The heated holder of a wire bonder is raised and lowered by turning a foot. This part rides on the foot's thread and carries the hot part, without turning itself. Heights are from the table, at mid travel.

- Foot: an M42 x 1.5 male thread from 12 to 47, its end at 48.
- Fixed post in the middle: 11.95 mm thick, with flats 8.92 mm apart. A 16 mm washer sits on it at 66.
- Travel 6 mm up and 6 mm down. The foot's end and the washer are the stops.
- Heat shield: stands on top at 60, with three 4.5 mm holes on a 52 mm circle for M4 screws.
- An earth lead ends on the rear side, under an M3 screw.
- The height must be lockable.
- Load: the holder and 0.5 kg of work. Warm, but not hot. 200 a year.

The part is a threaded cap, turned from 6061 with the bore cut from below.

Between the foot's end at 48 and the washer at 66 there are 18 mm. Travel takes 12, so the roof is 6 mm thick, from 54 to 60, and stops the travel both ways. A slot of 9 x 14 mm in the roof slides on the post's flats and keeps the holder from turning.

The thread runs from 24 to 51, with a 3 mm relief at its end for the tool. At full height, 17 mm still engage. Four turns give the 6 mm.

The outside is 63 mm, which leaves a 10.5 mm wall. It takes the shield's three M4 threads, 10 mm deep, from above, and at the front an M4 lock screw that bears on the foot's thread. A bare steel end would bruise that thread until the foot binds, so the screw has a nylon tip, which stands the warmth here. It is 10 mm long with its tip, and so ends 0.5 mm below the outside. At the rear a milled flat, 15.7 mm wide, gives the earth lead a bare seat.

The part in OpenSCAD (millimetres):

```openscad
// Holder sleeve.

$fn = 96;
eps = 0.01;

RELIEF = 3;  // width of the groove at the thread's end
HOLDER_THREAD = 42;
HOLDER_LIFT = 6;
CUP_SCREWS = [90, 210, 330];
HOLDER_EARTH = [0, 30.5, 45];

bottom = 24;
end = 60;
top = 48 + HOLDER_LIFT;

module body() {
    translate([0, 0, bottom]) cylinder(d1 = 61, d2 = 63, h = 1);
    translate([0, 0, bottom + 1]) cylinder(d = 63, h = end - bottom - 1);
}

module thread_bore() {
    translate([0, 0, bottom - eps])
        cylinder(d = HOLDER_THREAD, h = top - RELIEF - bottom + 2 * eps);
    translate([0, 0, top - RELIEF])
        cylinder(d = HOLDER_THREAD + 1, h = RELIEF);
}

module slot(length, width, r, h) {
    linear_extrude(h)
        offset(r) square([length - 2 * r, width - 2 * r], center = true);
}

difference() {
    body();
    thread_bore();
    translate([0, 0, 50]) slot(9, 14, 2, end - 50 + eps);

    for (a = CUP_SCREWS)
        rotate(a) translate([26, 0, end - 10]) cylinder(d = 4, h = 10 + eps);

    // for the lock screw, M4 x 10 with a nylon tip
    translate([0, 0, 32]) rotate([90, 0, 0]) cylinder(d = 4, h = 32);

    // for the earth lead
    translate([-9, HOLDER_EARTH[1], bottom - 1])
        cube([18, 2.5, end - bottom + 2]);
    translate(HOLDER_EARTH) rotate([90, 0, 0])
        translate([0, 0, -1]) cylinder(d = 3, h = 7.5 + 1);
}
```
